3,000 a year are needed of a housing that carries the neck or a shoulder of a guide robot, one design for all three joints. It holds two 25 × 37 × 7 ball bearings on a 25 mm spindle and bolts to a 2.5 mm steel sheet with four M4 screws. Two 4 mm pins on a 54 mm pitch locate it there. With the sheet's face as datum, a 4 mm peg in the spindle turns at 26.5 mm height with its tip at 16 mm radius, and must be stopped 85 degrees each way. A set screw inside has to be reached with a key at 9 mm. At worst a visitor pulls an arm sideways with 100 N at 349 mm from the axis.

The pull makes 35 N m of tilt, and the distance between the bearings has to carry it. They sit at 13 to 20 and 33 to 40 mm, so their centres are 20 mm apart and each takes 1.7 kN, within the usual 2.6 kN static rating.

The body is turned from 6061 bar, 46 mm across and 40 long, which leaves 4.5 mm of wall round the seats. A 33 mm bore between them forms a shoulder for each bearing and clears the peg's tip by 0.5 mm.

The 64 × 6 mm flange has four tapped M4 holes on a 54 mm circle. Tilting about its rim, the worst screw sees about 400 N. Two reamed 3.98 mm seats on the same circle hold the pins by a press fit.

Two M6 holes, 106 degrees either side of the peg's middle position, take the stop screws. Two 5 mm holes let the key in and the peg be fitted after the spindle.

The model, in CadQuery:

```python
"""Bearing housing."""

import math
import cadquery as cq

DOWEL_SEAT = 3.98
HOUSING_L, HOUSING_D, HOUSING_FLANGE, HOUSING_FLANGE_T, HOUSING_PCD = 40, 46, 64, 6, 54
BEARING_ZS, SET_SCREW_Z = (13, 33), 9  # from the housing's flange face
PEG_Z = 26.5
PEG_STOP = 106
SEAT_6805, WIDTH_6805 = 37, 7  # outside, width
SIDES = (-1, 1)


def polar(radius, degrees):
    return radius * math.cos(math.radians(degrees)), radius * math.sin(math.radians(degrees))


HOUSING_SCREWS = [polar(HOUSING_PCD / 2, angle) for angle in (60, 120, 240, 300)]
HOUSING_DOWELS = [(end * HOUSING_PCD / 2, 0) for end in SIDES]
LEAD_IN = 0.5
HOUSING_SEAT = SEAT_6805 - 0.02
KEY_HOLE = 5


def make_bearing_housing():
    """One size serves the neck and both shoulders."""
    flange, neck = HOUSING_FLANGE / 2, HOUSING_D / 2
    seat, bore = HOUSING_SEAT / 2, (SEAT_6805 - 4) / 2
    low, high = BEARING_ZS[0] + WIDTH_6805, BEARING_ZS[1]  # the shoulders between the bearings

    # half section (radius, z), with a lead-in on every edge that stands out
    profile = [
        (flange - LEAD_IN, 0),
        (flange, LEAD_IN),
        (flange, HOUSING_FLANGE_T - LEAD_IN),
        (flange - LEAD_IN, HOUSING_FLANGE_T),
        (neck, HOUSING_FLANGE_T),
        (neck, HOUSING_L - LEAD_IN),
        (neck - LEAD_IN, HOUSING_L),
        (seat + LEAD_IN, HOUSING_L),
        (seat, HOUSING_L - LEAD_IN),
        (seat, high),
        (bore + LEAD_IN, high),
        (bore, high - LEAD_IN),
        (bore, low + LEAD_IN),
        (bore + LEAD_IN, low),
        (seat, low),
        (seat, LEAD_IN),
        (seat + LEAD_IN, 0),
    ]
    housing = cq.Workplane("XZ").polyline(profile).close().revolve(360, (0, 0, 0), (0, 1, 0))

    screws = cq.Workplane("XY").pushPoints(HOUSING_SCREWS).circle(2).extrude(HOUSING_FLANGE_T)
    dowels = cq.Workplane("XY").pushPoints(HOUSING_DOWELS).circle(DOWEL_SEAT / 2).extrude(HOUSING_FLANGE_T)
    housing = housing.cut(screws).cut(dowels)

    # ways to the slip hub's set screw and for the spindle's peg
    keys = cq.Workplane("YZ").pushPoints([(0, SET_SCREW_Z), (0, PEG_Z)]).circle(KEY_HOLE / 2).extrude(HOUSING_D)
    housing = housing.cut(keys)

    for side in SIDES:
        plane = cq.Plane(origin=(0, 0, PEG_Z), xDir=(0, 0, 1), normal=(*polar(1, side * PEG_STOP), 0))
        housing = housing.cut(cq.Workplane(plane).circle(3).extrude(HOUSING_D))
    return housing


result = make_bearing_housing()
```
